- Carries the belt pulley of a linear axis between two bearings, and takes its torque from a coupling.
- Datum: the pulley's middle, plus toward the coupling.
- Pulley: 24 long, bore 14 H6, keyway for a 5 × 5 × 20 key at the middle. It must sit without play, and is pushed on from the minus end once it is already in its housing.
- Bearings: two 6001 (12 × 28 × 8), inner faces at −15 and +15. A loose 3 mm ring fills the gap between pulley and bearing on the minus side.
- Coupling hub: bore 12, from +39 to +50, clamped, with a 4 × 4 × 14 key centred at +43.
- Loads: 14 N·m reversing at peak; the belt then pulls the pulley sideways with up to 2,300 N.
- 500 a year.

The shaft is C45, turned from both ends. All its seats are ground in one holding, so that pulley and bearings run true to each other.

The pulley's seat is 14.04 for a press fit. Pressing blind onto a key is risky, so the minus end of this diameter, from −15 to −7, is only 13.98. The key enters its keyway there, before the short cone and the tight seat begin to grip. A 17 mm collar from +12 to +15 stops the pulley and backs one bearing.

The bearing journals are 12.01. Beyond +23 the shaft drops to 11.98, so that bearing and hub slide on by hand, and it ends at +51.

The pulley's keyway is cut from 7.1 mm off the axis, with its floor at 4 mm. The tight seat reaches 7.02 mm, so a cut from the nominal 7 mm would leave a skin 0.02 mm thick and 1 mm wide across the keyway's mouth, and bar the key.

Bending is greatest under the pulley: 1,150 N × (19 − 5) mm = 16 N·m. On the 11 mm left under the keyway that is 123 MPa. Torsion at the hub, counting only 9.5 mm, is 83 MPa. Both are well below this steel's yield.

But the bending reverses with every turn, and the torque reverses too, so fatigue decides. On the full 14 mm the bending is 60 MPa; a notch factor of 2.5 for keyway and press fit makes that 150 MPa, and C45 lastingly bears about 280. On the hub's full 12 mm the torsion is 41 MPa, times 1.5 for the keyway 62 MPa, of about 160. The shaft holds.

The model, in CadQuery:

```python
"""Pulley shaft."""

import cadquery as cq

BEARING = {6000: (10, 26, 8), 6001: (12, 28, 8), 6002: (15, 32, 9), 6802: (15, 24, 5), 6804: (20, 32, 7)}
KEYWAY = {4: (2.5, 1.8), 5: (3, 2.3)}  # DIN 6885: depth in the shaft, in the hub
KEYWAY_OVER = 0.1  # the cut starts so far outside the nominal diameter, clear of a press seat
LEAD_IN = 0.5
SLIP = 0.02  # off a pilot or a shaft that is pushed in by hand
TIGHT = 0.01
PULLEY_L = 24
PULLEY_BORE = 14
PULLEY_KEY = (5, 20)
PULLEY_PRESS, PULLEY_LEAD = 0.04, (-7, -6)  # interference on the shaft, and the cone that leads to it once the key has entered
JOURNAL_X, COLLAR_D, SHAFT_END = 15, 17, 51
HUB_L = 11
HUB_BORE = 12
HUB_KEY = (4, 14)
COUPLING_X = 39
HUB_KEY_AT = HUB_L - HUB_KEY[1] / 2  # from the hub's back to the key's middle
HUB_KEY_X = COUPLING_X + HUB_KEY_AT


def shaft_keyway(d, key, z):
    depth = KEYWAY[key[0]][0]
    return (
        cq.Workplane("YZ", origin=(d / 2 - depth, 0, z))
        .slot2D(key[1], key[0], 90)
        .extrude(depth + KEYWAY_OVER)
    )


journal, _, width = BEARING[6001]
journal_r = (journal + TIGHT) / 2  # k5
slip_r = (PULLEY_BORE - SLIP) / 2
press_r = (PULLEY_BORE + PULLEY_PRESS) / 2  # s6, in the pulley's H6
hub_r = (HUB_BORE - SLIP) / 2

shaft = (
    cq.Workplane("XZ")
    .polyline([
        (0, -JOURNAL_X - width),
        (journal_r, -JOURNAL_X - width),
        (journal_r, -JOURNAL_X),
        (slip_r, -JOURNAL_X),
        (slip_r, PULLEY_LEAD[0]),
        (press_r, PULLEY_LEAD[1]),
        (press_r, PULLEY_L / 2),
        (COLLAR_D / 2, PULLEY_L / 2),
        (COLLAR_D / 2, JOURNAL_X),
        (journal_r, JOURNAL_X),
        (journal_r, JOURNAL_X + width),
        (hub_r, JOURNAL_X + width),
        (hub_r, SHAFT_END),
        (0, SHAFT_END),
    ])
    .close()
    .revolve(360, (0, 0, 0), (0, 1, 0))
    .faces("<Z or >Z")
    .edges()
    .chamfer(LEAD_IN)
    .cut(shaft_keyway(PULLEY_BORE, PULLEY_KEY, 0))
    .cut(shaft_keyway(HUB_BORE, HUB_KEY, HUB_KEY_X))
)

result = shaft
```
